Background: the rod of a small air cylinder slides in this bush, which sits in an anodised aluminium cap.

- Rod: 9.97 mm, ground stainless steel, greased, up to 500 mm/s.
- Cap: 12 mm H7 seat, 6.4 mm long, opening at its front into a 14.4 mm recess 3.6 mm deep. A rod seal needs the front 3 mm of that recess.
- Side force: 26 N, mostly at the front edge.
- It must stay put from -20 to 80 °C.
- No copper alloys and no PTFE.
- 8,000 a year.

With bronze and PTFE linings barred, acetal is the plain choice: it runs on a ground rod with grease, and 26 N is little for it.

Cold is the risk. Between 20 and -20 °C a 12 mm acetal bush shrinks about 0.04 mm more than its aluminium seat. I turn the outside to 12.08 mm, so a new bush has roughly half the interference left at the cold end. Heat eats into that: at 80 °C the interference grows to about 0.14 mm and the acetal relaxes under it, so after long heat the bush can be loose in the cold. Then only the flange and the seal keep it in place. Pressing it in closes the bore, which is turned to 10.11 mm and should end near 10.02 mm: 0.05 mm of play on the rod. Bore and outside are cut in one clamping, because the wall between them sets that play.

Long heat can take that play away too. A bush that has come loose shrinks toward the rod: had the acetal relaxed fully at 80 °C, its bore would shrink by 0.11 mm on the way to -20 °C, to about 9.91 mm, and the rod is 9.96 mm there. How far it really relaxes is open, so caps with their bushes must be kept at 80 °C for some weeks and the rod then tried at -20 °C. If it drags, the bush needs a 1 mm slit along its whole length, so that the rod can spring it open; flange and seal still hold it.

The bush uses the full 6.4 mm of seat plus a flange of 14 × 0.6 mm, 7 mm in all. The flange stops it at the right depth, and the seal in front shuts it in.

The part in build123d (millimetres):

```python
"""Guide bush."""

from build123d import *

CHAMFER = 0.3  # lead-in of fitted pieces
BUSH_D, BUSH_L = 12, 7  # H7 seat
BUSH_TIGHT = 0.08  # keeps a new bush tight in its seat down to -20 C
BUSH_BORE_D = 10.11  # closes to 10.02 in its anodised seat, which leaves the rod 0.05 of play
BUSH_FLANGE_D, BUSH_FLANGE_T = 14, 0.6

bore, outer, flange = BUSH_BORE_D / 2, (BUSH_D + BUSH_TIGHT) / 2, BUSH_FLANGE_D / 2
with BuildPart() as bush:
    with BuildSketch(Plane.XZ):
        with BuildLine():
            Polyline((bore, CHAMFER), (bore + CHAMFER, 0), (outer - CHAMFER, 0), (outer, CHAMFER), (outer, BUSH_L - BUSH_FLANGE_T),
                     (flange, BUSH_L - BUSH_FLANGE_T), (flange, BUSH_L), (bore, BUSH_L), close=True)
        make_face()
    revolve(axis=Axis.Z)

result = bush.part
```
